When a pool caddy is parked, its front end rests on feet under a level cross tube. Design one foot.

- The tube is 25 mm steel with about 0.08 mm of powder coat, straight for at least 70 mm either side of the foot. Its axis lies 29 mm above the floor.
- The foot goes on after coating, from below and without tools, and stays on when the caddy is tipped back and wheeled.
- Load: up to 220 N downward on a single foot when the floor is uneven.
- It must not scratch tiles, leave rust or damage the coating.
- Chlorinated splash water and sun.
- Quantity: 4,000 a year.

A snap fit needs a material that bends without cracking, so the foot is moulded in polypropylene, which is also soft on tile and coating. Sunlight makes plain polypropylene brittle, so the grade is black and UV-stabilised.

A C-shaped ring about 3 mm thick grips the tube over some 219 degrees. It ends 4.2 mm above the tube's axis, where the mouth is 23.5 mm wide. The tube, 25.16 mm over its coat, therefore has to spread it by about 1.6 mm, and the same lips hold the foot on when it hangs.

Below the ring is a box, 27 mm wide and 32 mm long, that reaches down the 29 mm to the floor. Its walls are 3 mm in the middle, and draft thins them to 2.4 mm at its ends, which are open. Two side walls carry 220 N at about 1.3 MPa, so a solid block would only add material and sink marks.

The mould parts in the middle plane and opens along the tube. The bore is tightest there, at 25 mm, and flares slightly to both ends.

The part in FreeCAD (millimetres):

```python
"""Foot clip. Snaps on the front tube from below.

The tube's axis runs along y through the origin, and the floor lies FRONT_Z = 29 below it.
"""

import math
import FreeCAD as App
import Part
from FreeCAD import Vector

WALL = 3
DRAFT, BORE_DRAFT = 1, 0.65
DECK_Z = 80
DECK_T = 2.5
DECK_BEND_X = 100
RAMP = 8
FRAME_D = 25
FRAME_FRONT = 356
FRAME_Z = DECK_Z - DECK_T - FRAME_D / 2


def rect(u0, u1, v0, v1, r, y):
    """A wire across the tube at y, with its corners rounded by r."""
    if not r:
        return Part.makePolygon([Vector(u, y, v) for u, v in ((u0, v0), (u1, v0), (u1, v1), (u0, v1), (u0, v0))])
    m = r * (1 - math.sqrt(0.5))
    points = [Vector(u, y, v) for u, v in (
        (u0, v0 + r), (u0 + m, v0 + m), (u0 + r, v0),
        (u1 - r, v0), (u1 - m, v0 + m), (u1, v0 + r),
        (u1, v1 - r), (u1 - m, v1 - m), (u1 - r, v1),
        (u0 + r, v1), (u0 + m, v1 - m), (u0, v1 - r),
    )]
    edges = []
    for i in (0, 3, 6, 9):
        a, middle, b = points[i:i + 3]
        edges.append(Part.Arc(a, middle, b).toShape())
        edges.append(Part.LineSegment(b, points[(i + 3) % 12]).toShape())
    return Part.Wire(edges)


def lean(depth, draft=DRAFT):
    return abs(depth) * math.tan(math.radians(draft))


def turned(r_middle, r_end, half):
    """Two cones along y that meet at y = 0."""
    axis = Vector(0, 1, 0)
    return Part.makeCone(r_end, r_middle, half, Vector(0, -half, 0), axis).fuse(
        Part.makeCone(r_middle, r_end, half, Vector(0, 0, 0), axis))


def parted_prism(u0, u1, v0, v1, r, half, draft=DRAFT):
    """The outline at y = 0, narrowing toward both sides."""
    wires = []
    for k in (-1, 0, 1):
        by = -lean(half, draft) * abs(k)
        wires.append(rect(u0 - by, u1 + by, v0 - by, v1 + by, r and r + by, k * half))
    return Part.makeLoft(wires, True, True)


FRONT_Z = FRAME_Z - lean(FRAME_FRONT - DECK_BEND_X, RAMP)

r, half = FRAME_D / 2, 16
foot = parted_prism(-r - 1, r + 1, -FRONT_Z, -r + 5, 3, half)
hollow = parted_prism(-r - 1 + WALL, r + 1 - WALL, -FRONT_Z + WALL, -r + 5 - WALL, 0.2, half, -1)
ring = turned(r + 3.3, r + 3, half)
# A moulded bore, with its waist where two core pins meet
bore = turned(r, r + lean(half, BORE_DRAFT), half)
mouth = parted_prism(-20, 20, 4.2, 30, 0, half, -1)

clip = foot.cut(hollow).fuse(ring).removeSplitter()
clip = clip.cut(bore).cut(mouth).removeSplitter()

result = clip
Part.show(result)
```
